On the drill's feed crank, a shift shaft slides inside the hub, moved by the inner ends of two folding handles. We need the part that closes the hub's outer end and stops that shaft.

The hub's end face is 50 mm across. It has a 20 mm bore on the axis and a 10 mm slot running right across it for the handles. Two M4 threads sit 14 mm either side of the axis, square to the slot. The shaft's flat end, just under 20 mm across, comes up flush with the hub's face. A hard shove of 50 N on each grip, 77 mm out on an 11 mm inner lever, presses it outward with 700 N in all. Nothing may overhang the hub. Hands, oil and chips get at it. We build 1,500 machines a year with one each.

A flat disc does both jobs, so this is laser-cut S355 plate, tumbled to take off the edges that hands touch, then zinc plated against oil and damp.

It is 42 mm across, which covers the 20 mm bore and stays 4 mm inside the hub's rim all round. Two 4.5 mm holes, 28 mm apart, take the M4 screws.

The plate is 3.42 mm thick. Take the whole 700 N at the middle of the 28 mm between the screws: the bending moment is 700 x 28 / 4 = 4,900 N·mm. The section modulus is 42 x 3.42² / 6 = 82 mm³, so the stress is 60 MPa, far below the steel's 355. The stop therefore stays flat under such a shove.

The part in CadQuery (millimetres):

```python
"""Hub cover."""

import cadquery as cq

M4_HOLE = 4.5
HUB_COVER_D = 42
HUB_COVER_HOLES = [(0, -14), (0, 14)]
PLATE_T = 3.42

result = (
    cq.Workplane("XY")
    .circle(HUB_COVER_D / 2)
    .pushPoints(HUB_COVER_HOLES)
    .circle(M4_HOLE / 2)
    .extrude(PLATE_T)
)
```
